An equipment box hangs under a drone by four long screws, each inside an 8 mm metal tube that takes the clamping force. The tubes stand on a 32 mm circle. Threaded on the screws, from the bottom, are a dome, a spacer, a yoke, a second spacer and the carrying plate. We need the spacer, the same piece in both places and turned over in the second.

Its seat lies flat on the dome or plate; the plate is only 60 mm wide there. The yoke lies 10 mm from that seat. It is 11 mm thick and has a 20.3 mm bore in its middle, in which both spacers should centre it. The hanging load is 2.7 kg, but the spacers see only sideways knocks. Mass matters. 200 a year.

The metal tubes carry the clamping, so the spacer can be light plastic. At 200 a year I print it in PA12 powder and paint it.

The body is 10 mm high and 58 mm across, inside the plate's edge, with a slightly smaller 52 mm seat. A 20 mm spigot, 4 mm high, enters the yoke's bore. Two of them, one from each side, use 8 of its 11 mm and never meet. The tubes pass through 8.3 mm holes.

Most of the body would be dead weight, so I core it from the seat's side with four pockets, 9 mm deep. What remains is a 1 mm face toward the yoke, a 1.2 mm inner wall, an outer wall that grows from 1.7 mm at the seat to 4.7 mm at the full 58 mm, and four 11 mm spokes that hold the tubes. The wider rim costs about 3 g, which a body of 52 mm all the way up would save. The pockets are open, so loose powder falls out. A 16 mm bore runs through the middle.

The part in build123d (millimetres):

```python
"""Mount ring."""

import math
from build123d import *

LOOSE = 0.3
SLEEVE_TUBE = (4.3, 8)  # bore and outside of the metal tubes that take a screw's pull through printed pieces
SKIN = 1
MOUNT_CIRCLE = 32
MOUNT_PILOT = 20
MOUNT_RING_H = 10
MOUNT_RING_OUT = [(52, 0, 0.5), (52, 3), (58, 5), (58, MOUNT_RING_H, 0.8), (MOUNT_PILOT, MOUNT_RING_H), (MOUNT_PILOT, MOUNT_RING_H + 4, 0.5)]
MOUNT_RING_IN = [(16, 0), (16, MOUNT_RING_H + 4)]
MOUNT_RING_CORE, MOUNT_RING_SPOKE = (9.2, 24.3), 11  # pockets between the sleeves, in the face that seats
BASE = (Align.CENTER, Align.CENTER, Align.MIN)


def polar(radius, degrees):
    return radius * math.cos(math.radians(degrees)), radius * math.sin(math.radians(degrees))


def circle_of(diameter, count=4, start=45):
    return [polar(diameter / 2, start + 360 * k / count) for k in range(count)]


def contour(outside, inside=None):
    """The half section (radius, z) of a turned piece, chamfers included: up the outside and down the inside."""
    ring = [*outside, *(inside or [(0, outside[0][1]), (0, outside[-1][1])])[::-1]]
    corners, out = [Vector(p[0] / 2, p[1]) for p in ring], []
    for k, (p, corner) in enumerate(zip(ring, corners)):
        beside = (corners[k - 1], corners[(k + 1) % len(ring)])
        out += [corner + (other - corner).normalized() * p[2] for other in beside] if len(p) > 2 else [corner]
    return [(v.X, v.Y) for v in out]


def turned(outside, inside=None, grooves=()):
    """That half section as a sketch on XZ, less its grooves."""
    with BuildSketch(Plane.XZ) as half:
        Polygon(*contour(outside, inside), align=None)
        for d, z, width in grooves:
            with Locations((d / 2, z)):
                Rectangle(10, width, align=Align.MIN, mode=Mode.SUBTRACT)
    return half.sketch


def pins(places, d, start, end, mode=Mode.ADD):
    """A round along each place's z, from start to end."""
    with Locations(*[p * Pos(0, 0, min(start, end)) for p in places]):
        Cylinder(d / 2, abs(end - start), align=BASE, mode=mode)


def holes(places, d, depth, above=0):
    pins(places, d, -depth, above, Mode.SUBTRACT)


def on_level(z, spots, down=False):
    return [Pos(x, y, z) * Rot(180 * down, 0, 0) for x, y in spots]


def sectors(count, inner, outer, spoke, radius):
    """The openings between the spokes of a wheel."""
    with BuildSketch() as openings:
        Circle(outer)
        Circle(inner, mode=Mode.SUBTRACT)
        with PolarLocations(0, count):
            Rectangle(outer + 1, spoke, align=(Align.MIN, Align.CENTER), mode=Mode.SUBTRACT)
        fillet(openings.vertices(), radius)
    return openings.sketch


with BuildPart() as ring:
    revolve(turned(MOUNT_RING_OUT, MOUNT_RING_IN), Axis.Z)
    holes(on_level(MOUNT_RING_H, circle_of(MOUNT_CIRCLE)), SLEEVE_TUBE[1] + LOOSE, MOUNT_RING_H)
    extrude(Rot(0, 0, 45) * sectors(4, *MOUNT_RING_CORE, MOUNT_RING_SPOKE, 1), amount=MOUNT_RING_H - SKIN, mode=Mode.SUBTRACT)

result = ring.part
```
